Six acetal chambers stand in a row in a steel barrel. We need the closing piece for one end of the row: it seals in the paste, and sets the row's angle.

Distances run outward from the first chamber's face:
- The barrel's bore is 120 mm. It is unbroken only from 11.6 to 19.5 mm; ports lie before that, and a wider mouth after it.
- A lid presses at 33.5 mm with up to 20 kN. It is hollow, and bears only with a flat rim, from 101 to 119.8 mm across.
- A 6.2 mm notch in the bottom of the barrel's mouth takes a 6 mm steel pin, centred at 27.5 mm.
- The chamber's face has a recess 64.4 mm across and 5.2 mm deep, 10 mm below centre, which must not hold paste. A rotor journal ends at its floor.
- Two dogs on the chamber, at top and bottom, are 16 mm wide, 6 mm high and reach 11 mm in from the rim. Their inner corners are rounded to 3.5 mm.
- Paste at 10 bar, 2 to 55 °C. Ten a year.

The seal has only 7.9 mm of sound bore, so its place is fixed first. A 5.4 mm groove centred at 15 mm takes a 4 mm O-ring, squeezed by 0.9 mm, or 22%. The pin's hole at 27.5 mm is then on the dry side. It is 5.9 mm wide and blind, so the pin presses in and no paste can pass it.

I turn the block from acetal, like its neighbours, 119.6 mm across and 33.5 mm long. The 0.4 mm of play is about what acetal gains on steel from 20 to 55 °C. The lid's 20 kN gives only about 2.6 MPa where the block bears on the chamber, around the recess. The pressure is highest under the lid's rim, from 101 mm to the block's chamfer at 117.6 mm: about 7 MPa, which is still low for acetal.

A milled boss, 64.2 mm across and 5 mm high, sits 10 mm off centre and fills the chamber's recess, with 0.2 mm left for the journal to turn. Two open notches take the dogs. They are 0.15 mm wider and 0.3 mm deeper, so the faces meet first.

The model, in CadQuery:

```python
"""Far block. z = 0 is the first chamber's face and z runs inward, so distances outward are negative here; -Y is down. Its boss at z = 0 fills the first chamber's recess. It goes in from its own end, so that its O-ring passes no port; the pin behind that ring clocks the stack."""

import cadquery as cq

GLAND_W = 5.4
LANES = 6
LANE_PITCH = 50
BARREL_BORE = 120
BARREL_Y = 200
LID_SPIGOT = 6
KEY_D = 6
KEY_IN = 14
KEY_Y = 188
KEY_PRESS = 0.1
RING_D = 119.6  # the acetal stack stays free in the barrel's bore up to 55 deg C, and keeps the blocks' O-rings squeezed all round at 2 deg C
RING_WALL, ECCENTRIC, HUB_D, HUB_PLAY, LEAD_IN = 21, 10, 64, 0.4, 0.5
RECESS_D = HUB_D + HUB_PLAY
COUPLER_H = 5
DOG_W, DOG_IN, DOG_H, DOG_R, DOG_PLAY, DOG_END_PLAY = 16, 11, 6, 3.5, 0.15, 0.3  # two dogs clock each chamber in open notches of the one before
BLOCK_SEAL_Y = 175.5
BLOCK_GLAND = 3.1
STACK_Y = (LANES * LANE_PITCH + RING_WALL) / 2
BLOCK_END = BARREL_Y - LID_SPIGOT
FAR_SEAL_Z = STACK_Y - BLOCK_SEAL_Y
FAR_BLOCK_L = BLOCK_END - STACK_Y
END_CHAMFER = 1


def o_ring_groove(bore, z, land, depth):
    """The four corners of an O-ring groove at z in a spigot of diameter land, rising in z."""
    root = bore / 2 - depth
    return [(land / 2, z - GLAND_W / 2), (root, z - GLAND_W / 2), (root, z + GLAND_W / 2), (land / 2, z + GLAND_W / 2)]


PLUG_D, KEY_FLOOR = RECESS_D - 0.2, BARREL_BORE / 2 - KEY_IN

body = (
    cq.Workplane("XZ")
    .polyline([
        (0, -FAR_BLOCK_L),
        (RING_D / 2 - END_CHAMFER, -FAR_BLOCK_L),
        (RING_D / 2, -FAR_BLOCK_L + END_CHAMFER),
        *o_ring_groove(BARREL_BORE, FAR_SEAL_Z, RING_D, BLOCK_GLAND),
        (RING_D / 2, 0),
        (0, 0),
    ])
    .close()
    .revolve(360, (0, 0), (0, 1))
)

plug = (
    cq.Workplane("XY", origin=(0, -ECCENTRIC, 0))
    .circle(PLUG_D / 2)
    .extrude(COUPLER_H)
    .faces(">Z")
    .edges()
    .chamfer(LEAD_IN)
)

# At the top and the bottom of the rim, and drawn on into the air.
notches = (
    cq.Workplane("XY")
    .pushPoints([(0, -RING_D / 2), (0, RING_D / 2)])
    .rect(DOG_W + DOG_PLAY, 2 * DOG_IN + DOG_PLAY)
    .extrude(-(DOG_H + DOG_END_PLAY))
    .edges("|Z")
    .fillet(DOG_R + DOG_PLAY / 2)
)

key_hole = (
    cq.Workplane("XZ", origin=(0, -KEY_FLOOR, STACK_Y - KEY_Y))
    .circle((KEY_D - KEY_PRESS) / 2)
    .extrude(RING_D)
)

result = body.union(plug).cut(notches).cut(key_hole)
```
